Upper jaw of a capacitance head, and electrical guard to its two electrodes. Datum: head's rear face, middle, film-side face; x forward, z up, mm. 50 a year.

The head's rear plate fills x 0 to 4. In front of it the jaw lies on a spacer up to x 77 and reaches free to 177.5. The lower jaw has M4 threads at x 27 and 66, y ±19, and 4 mm dowels at x 42, y ±17. Electrodes at x 107 and 157, flush: bars 52 x 3.2 x 2.5 across, posts 6 x 3.2 x 7 high at y ±10, M1.6 screws in ceramic bushes (flange 3.8 x 1.5, sleeve 2.6).

On top: circuit board, holes x 17 and 54, y ±18; wires at x 67. Sides at y ±30.5: film guides, M3 at x 92 and 132, 3 mm dowels at x 83 and 168, z 6.4; side plates, M3 at x 14 and 55, z 7.2. Cover's room: ±24.5, to z 22.4. Film lifts the guides' tips, x 193, with 5 N.

The jaw is a free arm, and any lift changes the reading. It is 14.4 thick, with two ribs 8.5 wide and 7 high under the cover. They raise its second moment from 15,200 to 27,700 mm⁴. Leaving out the grooves, 5 N at the tips lifts the front electrode by 5 x 80² x (3 x 116 - 80) / (6 x 69,000 x 27,700) = 0.75 µm.

Each electrode goes in from the film's side into a groove 3.3 deep, so 11.1 mm of jaw stays whole above it. Only the posts' pockets go 8.5 deep, which is post plus bush flange. The jaw stands 0.4 from the electrode all round: close enough to guard it, and wide enough for the flanges.

Milled from 6061. The film-side face, grooves and pockets are cut in one set-up, so that the electrodes come out flush. The front lower edge is rounded to 3 where the film enters.

The part in FreeCAD (millimetres):

```python
"""Upper jaw. Here z counts from the film, in the middle of the 3.2 gap: the film-side face lies at z 1.6, so each z is 1.6 more than in the brief."""

import math
import FreeCAD as App
import Part
from FreeCAD import Vector

PITCH = {1.6: 0.35, 2: 0.4, 2.5: 0.45, 3: 0.5, 4: 0.7, 5: 0.8}  # metric coarse threads
CLEARANCE = {2: 2.4, 2.5: 2.9, 3: 3.4, 4: 4.5}  # ISO 273, medium
COUNTERBORE = {2: 4.3, 2.5: 5, 3: 6, 4: 8}  # for ISO 4762 heads
M4_SINK = 4.4
CORE_EXTRA = 2.5  # pitches drilled past a blind thread
POINT_ANGLE = 140  # of the drills
FLAT_FROM = 12  # wider holes have flat floors
CORNER = 3.2  # inside corners of small pockets
TIGHT, SLIP = -0.02, 0.03  # reamed holes for dowels
UP = (0, 0, 1)
DOWN = (0, 0, -1)


class Bore:
    def __init__(self, kind, d, at, way, depth, through, pitch, head, sink):  # it starts at "at" and runs along "way"
        self.kind, self.d, self.at, self.way = kind, d, at, way
        self.depth, self.through, self.pitch = depth, through, pitch
        self.head, self.sink = head, sink


def tapped(d, places, way, depth, through=False):
    return [Bore("tap", d, at, way, depth, through, PITCH[d], 0, 0) for at in places]


def drilled(d, places, way, depth, through=True):
    return [Bore("drill", d, at, way, depth, through, 0, 0, 0) for at in places]


def reamed(d, places, way, depth, through=False):
    return [Bore("ream", d, at, way, depth, through, 0, 0, 0) for at in places]


def counterbored(size, places, way, depth, sink):
    return [Bore("counterbore", CLEARANCE[size], at, way, depth, True, 0, COUNTERBORE[size], sink) for at in places]


def pilot_of(hole):
    """Diameter and full depth of the drill that opens a hole."""
    if hole.kind == "tap":
        return round(hole.d - hole.pitch + 0.001, 2 if hole.d < 3 else 1), hole.depth + (0 if hole.through else CORE_EXTRA * hole.pitch)
    if hole.kind == "ream":
        return round(hole.d) - 0.2, hole.depth + (0 if hole.through else 0.8)
    return hole.d, hole.depth


def point_of(d):
    """Length of a drill's point."""
    return 0 if d > FLAT_FROM else d / 2 / math.tan(math.radians(POINT_ANGLE / 2))


def cut_holes(body, holes):
    """The body with its holes."""
    cutters = []
    for hole in holes:
        at, way = Vector(*hole.at), Vector(*hole.way)
        pilot, deep = pilot_of(hole)
        cutter = Part.makeCylinder(hole.d / 2, hole.depth + 0.2 * hole.through, at, way)
        if not hole.through:
            cutter = cutter.fuse(Part.makeCylinder(pilot / 2, deep, at, way))
            if point_of(pilot):
                cutter = cutter.fuse(Part.makeCone(pilot / 2, 0, point_of(pilot), at + way * deep, way))
        if hole.kind == "counterbore":
            cutter = cutter.fuse(Part.makeCylinder(hole.head / 2, hole.sink, at, way))
        cutters.append(cutter)
    return body.cut(cutters)


def block(xs, ys, zs):
    """A box between limits."""
    return Part.makeBox(abs(xs[1] - xs[0]), abs(ys[1] - ys[0]), abs(zs[1] - zs[0]), Vector(min(xs), min(ys), min(zs)))


def slot(length, width, x, y, z):
    """A face with round ends, long in y, about a centre."""
    r = width / 2
    h = length / 2 - r
    a, b = Vector(x + r, y - h, z), Vector(x + r, y + h, z)
    c, d = Vector(x - r, y + h, z), Vector(x - r, y - h, z)
    return Part.Face(Part.Wire([
        Part.LineSegment(a, b).toShape(),
        Part.Arc(b, Vector(x, y + h + r, z), c).toShape(),
        Part.LineSegment(c, d).toShape(),
        Part.Arc(d, Vector(x, y - h - r, z), a).toShape(),
    ]))


def across(half):
    return (-half, half)


HEAD_L = 177.5
HEAD_HALF = 30.5
REAR_T = 4
GAP = 3.2
JAW_Z = 16
JAW_R = 3
JAW_T = JAW_Z - GAP / 2
HOUSING_WALL = 6
JAW_SCREWS = [(x, y) for x in (27, 66) for y in across(19)]
JAW_DOWELS = [(42, y) for y in across(17)]
SIDE_SCREWS = [(x, -22.2) for x in (25, 57)] + [(x, 8.8) for x in (14, 55)]
WIRE_X = 67
WIRE_HOLE = 8
ELECTRODE_X = (107, 157)  # reference and sensing electrode
ELECTRODE_FACE = (52, 3.2)
ELECTRODE_H = 7
ELECTRODE_POST = 6
ELECTRODE_Y = 10
GUARD_GAP = 0.4
GROOVE_DEEP = 3.3  # each electrode goes in from the gap, so that the jaw stays whole over it
INSULATOR_FLANGE = (3.8, 1.5)
INSULATOR_HOLE = 2.7
POST_SEAT = GAP / 2 + ELECTRODE_H + INSULATOR_FLANGE[1]
JAW_RIB_X, JAW_RIB_Y, JAW_RIB_H = (71, 165), (15, 23.5), 7  # two ribs on the upper jaw's back, inside its housing
HEAD_BOARD_X = 35.5
HEAD_BOARD_HOLES = [(x, y) for x in across(18.5) for y in across(18)]
GUIDE_BAR_GAP = 2.4
GUIDE_BAR_X = 78
GUIDE_BAR_SCREWS, GUIDE_BAR_DOWELS, GUIDE_BAR_Z = (14, 54), (5, 90), 6.8  # the dowels set the gap


def side_threads(upper):
    """The side plates' screws in the upper jaw or the lower housing."""
    return [hole for way in (1, -1) for hole in tapped(3, [(x, way * HEAD_HALF, z) for x, z in SIDE_SCREWS if (z > 0) == upper], (0, -way, 0), HOUSING_WALL, not upper)]


def guide_threads(z):
    """The film guides' screws in a jaw."""
    return [hole for way in (1, -1) for hole in tapped(3, [(GUIDE_BAR_X + x, way * HEAD_HALF, z) for x in GUIDE_BAR_SCREWS], (0, -way, 0), 7.5)]


def guide_dowels(z):
    """The film guides' dowels in a jaw."""
    return [hole for way in (1, -1) for hole in reamed(3 + TIGHT, [(GUIDE_BAR_X + x, way * HEAD_HALF, z) for x in GUIDE_BAR_DOWELS], (0, -way, 0), 5)]


GUIDE_SCREW_Z = GUIDE_BAR_GAP / 2 + GUIDE_BAR_Z
UPPER_JAW_HOLES = dict(
    jaw=counterbored(4, [(x, y, JAW_Z) for x, y in JAW_SCREWS], DOWN, JAW_T, M4_SINK),
    dowels=reamed(4 + SLIP, [(x, y, JAW_Z) for x, y in JAW_DOWELS], DOWN, JAW_T, True),
    wires=drilled(WIRE_HOLE, [(WIRE_X, 0, JAW_Z)], DOWN, JAW_T),
    board=tapped(3, [(HEAD_BOARD_X + x, y, JAW_Z) for x, y in HEAD_BOARD_HOLES], DOWN, 6.5),
    insulators=drilled(INSULATOR_HOLE, [(x, y, POST_SEAT) for x in ELECTRODE_X for y in across(ELECTRODE_Y)], UP, JAW_Z - POST_SEAT),
    guides=guide_threads(GUIDE_SCREW_Z),
    pins=guide_dowels(GUIDE_SCREW_Z),
    sides=side_threads(True),
)


def every(groups):
    return [hole for group in groups.values() for hole in group]


def jaw_plate(way):
    """A jaw above or below the film, rounded where the film's edge comes in."""
    plate = block((REAR_T, HEAD_L), across(HEAD_HALF), (way * GAP / 2, way * JAW_Z))
    entry = [e for e in plate.Edges if abs(e.CenterOfMass.x - HEAD_L) < 0.01 and abs(e.CenterOfMass.z - way * GAP / 2) < 0.01]
    return plate.makeFillet(JAW_R, entry)


def electrode_face(x, more=0):
    """The face that looks at the film, or the groove round it."""
    length, width = [side + 2 * more for side in ELECTRODE_FACE]
    return slot(length, width, x, 0, GAP / 2)


def electrode_posts(x, more=0):
    """Both posts of an electrode, or their pockets."""
    return [slot(ELECTRODE_POST + 2 * more, ELECTRODE_FACE[1] + 2 * more, x, y, GAP / 2) for y in across(ELECTRODE_Y)]


jaw = jaw_plate(1)
for side in (1, -1):
    rib = block(JAW_RIB_X, [side * y for y in JAW_RIB_Y], (JAW_Z, JAW_Z + JAW_RIB_H))
    corners = [e for e in rib.Edges if e.BoundBox.ZLength > JAW_RIB_H / 2]
    jaw = jaw.fuse(rib.makeFillet(CORNER, corners))
jaw = jaw.removeSplitter()
for x in ELECTRODE_X:  # each electrode stands free all round
    jaw = jaw.cut(electrode_face(x, GUARD_GAP).extrude(Vector(0, 0, GROOVE_DEEP)))
    for post in electrode_posts(x, GUARD_GAP):
        jaw = jaw.cut(post.extrude(Vector(0, 0, POST_SEAT - GAP / 2)))
jaw = cut_holes(jaw, every(UPPER_JAW_HOLES))

result = jaw.removeSplitter()
Part.show(result)
```
